This is the outer half of a box-shaped upright in a loaded equipment rack. A mounting rail closes it on the gear's side.

Take the rack's side, the post's front edge and its mid-height as datums. The rail is a 2 mm channel, 225.4 mm deep, starting 2 mm behind the front edge. Its face is 30.25 mm inboard, but steps 2 mm outboard between 79 and 90 mm behind the post's front edge, and stays there to the rear. Its flanges point outboard and the bends to them have a 4.5 mm outside radius. The post fills the 2184 mm between deck and roof; the deck's side edge is rounded to 6 mm radius. The roof is 2 mm sheet and stops 2.3 mm inboard of the rack's side.

A cable panel is screwed on in front by nine 5.5 mm screws, which pass the post and cut their thread in the rail's flange. They sit 19.5 mm inboard, every 240 mm from -1050. M8 bolts to the next rack pass 135 mm back, at ±1005 and ±1055.

The box carries 3.9 kN down and, on a slope, 500 Nm sideways at the deck, with its two skins 27 mm apart. Left and right are needed, 4,000 a year in all, for a dry hall.

Sideways bending sets the load: 500 Nm over 27 mm is 18.5 kN in the outer skin. A 230 mm web in 2 mm sheet, less a 10 mm bolt hole, has 440 mm², so it sees 42 MPa. DC01 is ample and folds well.

The post is a plain channel, turret punched and bent twice. Inside it measures 226 mm, which gives the rail 0.6 mm of play for welding. The flanges are 25 mm wide. The front one stops 5.25 mm short of the rail's face. That is just past its 4.5 mm bend, so the weld lies on flat metal. At the rear, behind the rail's step, it is 3.25 mm, so the flange's edge lies 1.25 mm over the bend. The rail has curved away by 0.2 mm there, which with the play leaves the weld up to 0.8 mm to bridge.

The panel's 6 mm clearance holes are punched twice, the second row mirrored about mid-height. With the bolt holes symmetrical too, one part serves both sides, upside down on the left.

The web is 1.5 mm longer at each end than the flanges, and sits on the deck's rounded shoulder. At the top it runs up beside the roof's edge.

The model, in CadQuery:

```python
"""Front post."""

import cadquery as cq


def both(*values):
    return [s * v for v in values for s in (-1, 1)]


WIDTH = 600
HEIGHT = 2286
SIDE = WIDTH / 2
T = 2  # sheet of the upper frame
BEND_R = 2.5  # inside radius
ROUND = T + BEND_R
BAYING_D = 10
OU = 48
DECK = 100
POST_L = HEIGHT - T - DECK
POST_Z = DECK + POST_L / 2
FRONT_D = 230
LAP = 25  # flanges that lap the rails
SKIRT = 1.5  # the web runs on so far past the flanges at each end, to sit on the deck's rounded edge
BAYING_Y, BAYING_Z = 135, (1005, 1055)
FRONT_BAYING = [(BAYING_Y, z) for z in both(*BAYING_Z)]
PANEL_CLEAR = 6
PANEL_SCREWS = [(280.5, 142 + 5 * OU * n) for n in range(9)]  # x and z in the frame
POST_HOLES = [(x - SIDE, s * (z - POST_Z)) for x, z in PANEL_SCREWS for s in both(1)]

FULL_L = POST_L + 2 * SKIRT

# Folded channel, open towards -x
inside = (
    cq.Workplane("XY", origin=(-LAP, T, 0))
    .box(LAP - T, FRONT_D - 2 * T, FULL_L, centered=(False, False, True))
    .edges("|Z and >X")
    .fillet(BEND_R)
)
post = (
    cq.Workplane("XY", origin=(-LAP, 0, 0))
    .box(LAP, FRONT_D, FULL_L, centered=(False, False, True))
    .edges("|Z and >X")
    .fillet(ROUND)
    .cut(inside)
)

# What stands on the flat of the deck is cut back at both ends
seats = (
    cq.Workplane("XY")
    .pushPoints([(-LAP / 2, y, z) for y in (ROUND / 2, FRONT_D - ROUND / 2) for z in both(FULL_L / 2)])
    .box(LAP, ROUND, 2 * SKIRT)
)
post = post.cut(seats)

# Baying holes in the web, panel screws in the front flange
baying_holes = cq.Workplane("YZ").pushPoints(FRONT_BAYING).circle(BAYING_D / 2).extrude(T, both=True)
panel_holes = cq.Workplane("XZ").pushPoints(POST_HOLES).circle(PANEL_CLEAR / 2).extrude(T, both=True)
post = post.cut(baying_holes).cut(panel_holes)

result = post
```
